A stepper motor drives a short toothed belt inside an actuator, and this part holds the motor and lets the belt be tensioned. Measure from the motor's axis and front face, with the driven pulley to the left.

The motor is 28 mm square, with a 22 mm pilot 2 mm high and four M2.5 threads on a 23 mm square; its screws are 5 mm long and may enter 2 mm. The housing's face is level with the motor's and has two M3 threads, 10 mm to the left and 17.5 mm above and below. The motor must shift about 0.5 mm either way, left and right.

The pocket is 42 mm high with 4.5 mm corner radii and ends 10.2 mm to the right; from there a 29 mm high opening runs on to 14.7 mm. A flange stands 17.8 mm to the left. The belt runs 5.5 mm in front of the face and pulls with 18 N. 1,500 a year, indoors.

With only 18 N to hold, a flat plate is enough. It is laser-cut from 5052-H32, and the pilot hole is then bored to 22.05 mm, because a laser edge wouldn't centre the motor well.

The screws settle the thickness: 5 mm long with 2 mm allowed in the motor leaves 3 mm for the plate. That also covers the 2 mm pilot, and leaves 2.5 mm for low screw heads under the belt.

Two slots, 3.4 mm wide, let the plate slide on its M3 screws: 1 mm to the left, and 0.7 mm to the right before it meets the end of the opening. Both are more than the adjustment asked for.

The shape is the motor's square with a taller part, 41.6 mm high, that reaches the two slots. The taller part stops 9 mm to the right of the axis, and its right-hand corners are cut off by 3 mm to clear the pocket's rounded ones. To the left it ends at 15 mm, so it stays off the neighbouring flange even when fully shifted.

The model, in build123d:

```python
"""Motor bracket."""

from build123d import *

CLEAR = {2.5: 2.9, 3: 3.4}
POCKET_H = 42
UNIT_M = 3
MOTOR_S = 28
MOTOR_PILOT_D = 22
MOTOR_PITCH = 23
MOTOR_M = 2.5
MOTOR_HOLES = [(i * MOTOR_PITCH / 2, j * MOTOR_PITCH / 2) for i, j in ((1, 1), (-1, 1), (-1, -1), (1, -1))]
BRACKET_T, BRACKET_FROM, BRACKET_TO, BRACKET_H, BRACKET_R, BRACKET_CORNER = 3, -15, 9, POCKET_H - 0.4, 1.5, 3
BRACKET_SLOT_AT, BRACKET_PITCH, BRACKET_TRAVEL, BRACKET_BORE = -10, 35, 2, MOTOR_PILOT_D + 0.05


def bracket_outline():
    with BuildSketch() as outline:
        Rectangle(MOTOR_S, MOTOR_S)
        with Locations(((BRACKET_FROM + BRACKET_TO) / 2, 0)):
            Rectangle(BRACKET_TO - BRACKET_FROM, BRACKET_H)
        chamfer([outline.vertices().group_by(Axis.Y)[end].sort_by(Axis.X)[-1] for end in (0, -1)], BRACKET_CORNER)
        fillet(outline.vertices(), BRACKET_R)
        with Locations((BRACKET_SLOT_AT, 0)):
            with GridLocations(0, BRACKET_PITCH, 1, 2):
                SlotCenterToCenter(BRACKET_TRAVEL, CLEAR[UNIT_M], mode=Mode.SUBTRACT)
    return outline.sketch


outline = bracket_outline()
with BuildPart() as bracket:
    extrude(outline, BRACKET_T, dir=(0, 0, 1))
    Hole(BRACKET_BORE / 2)
    with Locations(*MOTOR_HOLES):
        Hole(CLEAR[MOTOR_M] / 2)

result = bracket.part
```
